On a small carriage's driven axle, a chain sprocket and a bevel gear must stay a fixed distance apart. A nut at the axle's end clamps the whole row, and this piece passes the clamping force between them.

- Distance from the sprocket's face to the gear's hub: 26.3 mm.
- The axle between them is 12 mm across.
- The axle is pushed through from the gear's side with the sprocket's key already in place. That key is 3 mm wide and stands 1.2 mm above a 10 mm diameter.
- The chain runs close by; anything beside the sprocket may be 16.7 mm across at most.
- The gear's mesh depends on its place along the axle.
- It lies in a closed chassis. 400 a year.

The key and the chain leave a narrow ring. The key's corners sweep √(6.2² + 1.5²) = 6.4 mm from the axis, so the bore must exceed 12.8 mm; it is 13. The chain allows 16.7 mm outside. But the ring hangs loose on the axle and can be clamped 0.5 mm off centre, where an outside of 16 mm would sweep 17 mm, 0.3 mm too much. So the outside is 15.5 mm, which sweeps 16.5 mm at most.

That leaves a wall of 1.25 mm and 56 mm² to carry the clamping force, or 18 MPa for each kilonewton. Steel takes this without creeping, which keeps the gear in mesh. S235 yields at 235 MPa, or 13 kN, so it is enough only if the axle's M10 nut is tightened to 15 N m and no more. That clamps with about 15 / (0.2 × 0.01) = 7500 N, or 134 MPa. The 45 N m or so usual for an M10 screw of class 8.8 would crush the ring.

The ring is turned from bar and faced at both ends to 26.3 mm. Square ends matter more than the bore, which has 0.5 mm of room all round the axle and guides nothing. Tumbling takes off the burrs, and zinc keeps rust away.

The part in FreeCAD (millimetres):

```python
"""Gear spacer. Its bore passes the sprocket's key."""

import FreeCAD as App
import Part
from FreeCAD import Vector

HALF_WIDTH = 62
SPROCKET_LENGTH = 12
BEARING_WIDTH = 8
BEARING_FLANGE = 2
AXLE_FLOAT = 0.3  # under the flange of the bearing at the sprocket's end; the other bearing's flange is seated, and takes the gear's thrust
AXLE_X = -AXLE_FLOAT / 2
BEARING_X = HALF_WIDTH + AXLE_FLOAT / 2 + BEARING_FLANGE - BEARING_WIDTH
MOTOR_X = 5
GEAR_BACK = 23

SPROCKET_FACE, GEAR_APEX = SPROCKET_LENGTH - BEARING_X, MOTOR_X - AXLE_X
SPACER_SIZE = (13, 15.5, GEAR_APEX - GEAR_BACK - SPROCKET_FACE)  # clear of the chain even when clamped 0.5 off centre


def ring(bore, outside, thickness):
    return Part.makeCylinder(outside / 2, thickness).cut(Part.makeCylinder(bore / 2, thickness))


result = ring(*SPACER_SIZE)
Part.show(result)
```
